On each side of a high-voltage cabinet a level insulating brace steadies the resistor stack against the wall during lorry transport, pushing or pulling with about 300 N along its axis. We need its insulating body, 80 a year. At the wall end it receives a fitting with a 110 mm flange, at the stack end one with a 64 mm flange; each has a waisted boss, 28 mm across and 19 mm long, to be cemented into the body on its axis. There are 416 mm between the wall fitting's flange and the stack; the other fitting's flange takes 6 of them, and a metal stud will fill whatever length the body leaves. Keep at least 320 mm between the two flanges, the cabinet's rule for 170 kV impulse. The air inside is ventilated and can be damp and dusty.

Voltage sets this part, not force. On the ring round the thinner end's pocket, π/4 × (72² - 36²) = 3050 mm², 300 N makes only 0.1 MPa.

Porcelain stands damp and dust without tracking, and its weakness in tension does not matter at this stress. The body is turned in clay, glazed and fired, with sand in the pockets' glaze so that the cement grips their plain walls when the brace is pulled, and both ends are ground so that the length is true.

It is 334 mm long, 14 more than the 320 mm rule. The wall end is a plain drum, 102 mm across and 110 mm long, under the large flange. Beyond it the core narrows to 72 mm and carries nine ribs of 102 mm at 23.5 mm pitch, which lengthen the surface path. Rib edges and roots are rounded.

Each end has a pocket 36 mm across and 22 mm deep. Round a 28 × 19 mm boss this leaves 4 mm of cement at the side and 3 mm at the floor.

The model, in CadQuery:

```python
"""Brace porcelain, stood upright: the wall end is at z = 0, the stack end on top."""

import math
import cadquery as cq

POCKET_D = 36
POCKET_H = 22
BRACE_D, BRACE_L, BRACE_DRUM = 102, 334, 110
# from below: edge and root are radii, under and over slopes
BRACE_RIBS = dict(core_d=72, tip_d=BRACE_D, first=131, pitch=23.5, count=9, edge=4.5, under=20, over=20, root=3.5)


def outline(corners, plane="XY"):
    """A closed wire through corners (u, v) or (u, v, radius), the first one sharp."""
    points = [cq.Vector(c[0], c[1]) for c in corners]
    sketch = cq.Workplane(plane).moveTo(points[0].x, points[0].y)
    for i, (corner, p) in enumerate(zip(corners[1:], points[1:]), 1):
        if len(corner) < 3:
            sketch = sketch.lineTo(p.x, p.y)
            continue
        a, b = (points[i - 1] - p).normalized(), (points[(i + 1) % len(points)] - p).normalized()
        half, r = math.acos(a.dot(b)) / 2, corner[2]
        start, end = p + a * (r / math.tan(half)), p + b * (r / math.tan(half))
        middle = p + (a + b).normalized() * (r / math.sin(half) - r)
        sketch = sketch.lineTo(start.x, start.y).threePointArc((middle.x, middle.y), (end.x, end.y))
    return sketch.close()


def sheds(core_d, tip_d, first, pitch, count, edge, under, over, root):
    """Corners of a row of sheds, from below."""
    a, b, middle = math.radians(under), math.radians(over), tip_d / 2 - edge
    beyond = (edge / math.cos(a) + edge / math.cos(b)) / (math.tan(a) + math.tan(b))
    reach, corners = middle + beyond - core_d / 2, []
    for i in range(count):
        z = first + i * pitch + edge / math.cos(b) - beyond * math.tan(b)
        corners += [(core_d / 2, z - reach * math.tan(a), root), (middle + beyond, z, edge), (core_d / 2, z + reach * math.tan(b), root)]
    return corners


def turned(corners):
    """Revolves the profile (radius, z) about z."""
    return outline(corners, "XZ").revolve(360, (0, 0, 0), (0, 1, 0))


d = BRACE_D
length = BRACE_L
drum = BRACE_DRUM
ribs = BRACE_RIBS

core, r = ribs["core_d"] / 2, POCKET_D / 2
result = turned([(0, POCKET_H), (r, POCKET_H, 3), (r, 0), (d / 2, 0, 4), (d / 2, drum, 8), (core, drum + (d / 2 - core) * 0.45, 2.5),
                 *sheds(**ribs), (core, length, 2), (r, length), (r, length - POCKET_H, 3), (0, length - POCKET_H)])
```
